This gear turns two legs of a walking toy, one on each face of a flat gear case.

Measured from its centre and middle plane: a 16-tooth gear, module 1, 20 degrees, drives it at 18 mm centres. The two case plates have their inner faces at ±3.5 mm and outer faces at ±5.7, each with a 17 mm round window on the gear's axis. The legs' rods sweep past at ±6.1.

Each face takes one crank pin at 5.5 mm throw, the two 180 degrees apart. A pin has a 3.2 mm shank, 8.4 long below its shoulder at 5.3, ribbed over the last 2.8.

The child must be able to see that the gears are in phase, and must not find a wrong seat for a pin. With one leg held, the gear carries up to 88 mN m. Free speed is 102 rpm; 800,000 a year.

The 18 mm centres leave 20 teeth. At 88 mN m they carry 8.8 N; over a 6.6 mm face and roots about 1.5 mm thick this is about 8 MPa, so moulded ABS is enough.

The windows serve as bearings. A wide 16.7 mm hub runs in them with 0.3 mm of play, and no axle gets in the way of the rods. The hub ends at ±5.3, inside the windows, so nothing on it can touch a rod.

Both pin holes go right through. They are 3.2 mm and straight over the middle 5.6 mm, where the ribs grip, and open slightly towards each end so that the mould draws and a pin can enter from either face.

Pockets leave 1.2 mm walls at the hub's rim and round the pin holes, and a 1.6 mm web, for even cooling. The wall round the centre hole is thicker, 2.4 mm, and cools more slowly. Two wells at 4.2 mm radius are closed by that web, so a pin cannot seat there. Arrows sunk in both faces show the phase. A 0.5 mm well in one hub face hides the gate's stub.

The part in CadQuery (millimetres):

```python
"""Crank gear."""

import math
import cadquery as cq

DRAFT, SLIGHT_DRAFT = 1, 0.6
SHUT_OFF = 3  # where steel shuts on steel
PLAY, END_PLAY = 0.3, 0.2  # on the diameter of a pivot and along it
LEAD_IN = 0.4
MODULE = 1
CRANK_TEETH = 20
THROW = 5.5
PLATE_IN, PLATE_OUT = 3.5, 5.7
CRANK_HUB_OUT = PLATE_OUT - 2 * END_PLAY  # inside its window at any float, so that the rod passes clear of the gate's stub
CRANK_SHANK_D = 3.2
WINDOW_D = 17
SIDE_BACKLASH = 0.08  # off each tooth
SIDE_FACE = 2 * (PLATE_IN - END_PLAY)
SHORT_THROW, GEAR_WALL, GEAR_WEB, GEAR_CENTRE_D, PIN_SEAT_L = 4.2, 1.2, 1.6, 2.6, 5.6
GATE_AT, GATE_WELL_D = 2.1, 2.2  # a well for the gate's stub
CRANK_ARROW = (9.1, 0.7)
ARROW_DEPTH = 0.3
GATE_WELL_DEPTH = 0.5


def polar(radius, angle):
    return radius * math.cos(math.radians(angle)), radius * math.sin(math.radians(angle))


def pair(point):
    return [point, (-point[0], point[1])]


def level(z):
    return cq.Workplane("XY", origin=(0, 0, z))


def slope(height, angle):
    return height * math.tan(math.radians(angle))


def gear_outline(plane, module, teeth, tip_r, root_r, thickness):
    """Involute teeth of 20 degrees, so thick at the pitch circle; the first stands on X."""
    pitch_r = module * teeth / 2
    base_r = pitch_r * math.cos(math.radians(20))
    middle_r = 0.6 * base_r + 0.4 * tip_r
    step = 360 / teeth

    def half(radius):
        roll = [math.acos(min(base_r / r, 1)) for r in (pitch_r, radius)]
        return math.degrees(thickness / (2 * pitch_r) + math.tan(roll[0]) - roll[0] - math.tan(roll[1]) + roll[1])

    outline = plane.moveTo(*polar(root_r, -half(base_r)))
    for i in range(teeth):
        at = i * step
        outline = (
            outline.lineTo(*polar(base_r, at - half(base_r)))
            .threePointArc(polar(middle_r, at - half(middle_r)), polar(tip_r, at - half(tip_r)))
            .threePointArc(polar(tip_r, at), polar(tip_r, at + half(tip_r)))
            .threePointArc(polar(middle_r, at + half(middle_r)), polar(base_r, at + half(base_r)))
            .lineTo(*polar(root_r, at + half(base_r)))
            .threePointArc(polar(root_r, at + step / 2), polar(root_r, at + step - half(base_r)))
        )
    return outline.close()


def side_teeth(plane, teeth):
    return gear_outline(plane, MODULE, teeth, MODULE * (teeth / 2 + 1), MODULE * (teeth / 2 - 1.25), MODULE * math.pi / 2 - SIDE_BACKLASH)


def rounded_off(faces, radius):
    """The outlines of the faces with their narrow corners rounded away."""
    return [face.outerWire().offset2D(-radius)[0].offset2D(radius)[0] for face in faces]


PIN_HOLES, BLIND_HOLES = pair((THROW, 0)), [(0, SHORT_THROW), (0, -SHORT_THROW)]


def gear_bore(diameter, seat):
    """A hole through a crank gear: straight for the seat in its middle, and opening towards a lead-in at each end."""
    r, neck = diameter / 2, CRANK_HUB_OUT - LEAD_IN
    side = [(r, seat / 2), (r + slope(neck - seat / 2, SLIGHT_DRAFT), neck), (r + LEAD_IN / 2, CRANK_HUB_OUT), (0, CRANK_HUB_OUT)]
    return (
        cq.Workplane("XZ")
        .polyline([(x, -z) for x, z in reversed(side)] + side)
        .close()
        .revolve(360, (0, 0, 0), (0, 1, 0))
    )


def crank_gear_holes():
    holes = gear_bore(GEAR_CENTRE_D, GEAR_WEB)
    for x, y in PIN_HOLES:
        holes = holes.union(gear_bore(CRANK_SHANK_D, PIN_SEAT_L).translate((x, y, 0)))
    return holes


def timing_arrows(at, size):
    """Two arrows that point outward along X, sunk in both faces of a side gear."""
    arrows = level(-SIDE_FACE / 2).polarArray(at, 0, 360, 2).polygon(3, 2 * size).extrude(ARROW_DEPTH)
    return arrows.union(arrows.translate((0, 0, SIDE_FACE - ARROW_DEPTH)))


hub_r = (WINDOW_D - PLAY) / 2
pockets = (
    cq.Sketch()
    .circle(hub_r - GEAR_WALL)
    .push(PIN_HOLES + BLIND_HOLES)
    .circle(CRANK_SHANK_D / 2 + GEAR_WALL, mode="s")
    .reset()
    .circle(GEAR_CENTRE_D / 2 + 2 * GEAR_WALL, mode="s")
    .rect(2 * GEAR_WALL, WINDOW_D, mode="s")
    .clean()
)

hub = cq.Workplane("XY").cylinder(2 * CRANK_HUB_OUT, hub_r).faces("<Z or >Z").edges().chamfer(0.3)
gear = side_teeth(level(-SIDE_FACE / 2), CRANK_TEETH).extrude(SIDE_FACE, taper=SLIGHT_DRAFT).union(hub)

recess_depth = CRANK_HUB_OUT - GEAR_WEB / 2
pocket_recesses = (
    cq.Workplane("XY")
    .newObject(rounded_off(pockets.faces().vals(), 0.55))
    .toPending()
    .extrude(recess_depth, taper=DRAFT)
    .translate((0, 0, -CRANK_HUB_OUT))
)
# The web closes the two inner holes, so that a crank pin seats only in the right ones
blind_recesses = level(-CRANK_HUB_OUT).pushPoints(BLIND_HOLES).circle(CRANK_SHANK_D / 2).extrude(recess_depth, taper=DRAFT)
for recesses in (pocket_recesses, blind_recesses):
    gear = gear.cut(recesses).cut(recesses.mirror("XY"))

gear = gear.cut(timing_arrows(*CRANK_ARROW))
gate_well = (
    level(-CRANK_HUB_OUT)
    .center(GATE_AT / 2, 0)
    .slot2D(GATE_AT + GATE_WELL_D, GATE_WELL_D)
    .extrude(GATE_WELL_DEPTH, taper=SHUT_OFF)
)
gear = gear.cut(gate_well).cut(crank_gear_holes())

result = gear
```
